- First gear on a reversing 12 V motor that turns at up to 4,000 rpm; 20,000 a year.
- Distances are from the motor's mounting face. The plain shaft is 5 h6 and ends at 14 mm. The motor's pilot fills the space up to 4.5 mm.
- Mating gear: 17 teeth, module 0.8, 20°, its axis 14 mm from the shaft's, its teeth from 5.3 to 14.1 mm.
- Nothing may stand out past the shaft's end.
- It goes on after the motor's bracket, and the shaft's rear end can be backed while it does.
- Torque: up to 0.39 N·m either way, and 0.95 N·m for a moment if the drive runs into an end stop, with grease on the teeth.

The centre distance settles the teeth: 2 × 14 / 0.8 - 17 = 18. They are thinned for 0.1 mm of backlash.

The shaft has no flat or keyway, so I press the gear on. The bore is 4.98 mm, nominally 0.02 tight. Even at 0.008 tight, a pressure of about 100 MPa over 9 mm holds ½π × 5² × 9 × 100 × 0.1 = 3.5 N·m, nine times the running torque and 3.7 times the blow at a stop. The wall from bore to tooth root is 3.7 mm. A chamfer at the motor's end leads the shaft in.

It is 9 mm wide, flush with the shaft's tip and 0.5 mm clear of the pilot. The teeth carry 0.39 / 0.0072 = 54 N, and 0.95 / 0.0072 = 132 N at a stop, which is light, so sintered steel is strong enough, and its teeth come finished from the press. After hardening only the bore is ground, as the press fit depends on it.

The model, in CadQuery:

```python
"""Pinion. Pressed on until it is flush with the shaft's tip.

z runs along the shaft toward the motor, whose mounting face lies at z = 11.
"""

import math
import cadquery as cq

PIN_LEAD_IN = 0.3
PUNCH_LAND = 0.2
MODULE = 0.8
PINION_TEETH = 18
BACKLASH = 0.1
PINION_X = (-3, 6)
SHAFT_D = 5
PINION_BORE = SHAFT_D - 0.02  # S6, on the motor's h6 shaft


def teeth(count, z):
    """An involute spur outline of 20 degrees, with a tooth on +x."""
    pitch, pressure = MODULE * count / 2, math.radians(20)
    base, tip, root = pitch * math.cos(pressure), pitch + MODULE, pitch - 1.25 * MODULE
    involute = lambda angle: math.tan(angle) - angle
    half = lambda r: (math.pi * MODULE / 2 - BACKLASH / 2) / (2 * pitch) + involute(pressure) - involute(math.acos(min(base / r, 1)))
    at = lambda r, angle: (r * math.cos(angle), r * math.sin(angle))
    foot, step = max(root + 0.38 * MODULE, base), 2 * math.pi / count
    radii = [foot + (tip - foot) * (k / 5) ** 1.5 for k in range(6)]
    outline = cq.Workplane("XY", origin=(0, 0, z)).moveTo(*at(foot, -half(foot)))
    for k in range(count):
        mid = k * step
        outline = (
            outline
            .spline([at(r, mid - half(r)) for r in radii[1:]], includeCurrent=True)
            .threePointArc(at(tip, mid), at(tip, mid + half(tip)))
            .spline([at(r, mid + half(r)) for r in radii[-2::-1]], includeCurrent=True)
            .threePointArc(at(root, mid + step / 2), at(foot, mid + step - half(foot)))
        )
    return outline.close()


land = PINION_BORE / 2 + PUNCH_LAND / 2
lead_in = cq.Solid.makeCone(
    land, land + PIN_LEAD_IN, PIN_LEAD_IN, pnt=cq.Vector(0, 0, PINION_X[1] - PIN_LEAD_IN)
)

result = (
    teeth(PINION_TEETH, PINION_X[0])
    .extrude(PINION_X[1] - PINION_X[0])
    .faces(">Z")
    .workplane(origin=(0, 0, 0))
    .hole(PINION_BORE)
    .cut(cq.Workplane(obj=lead_in))
)
```
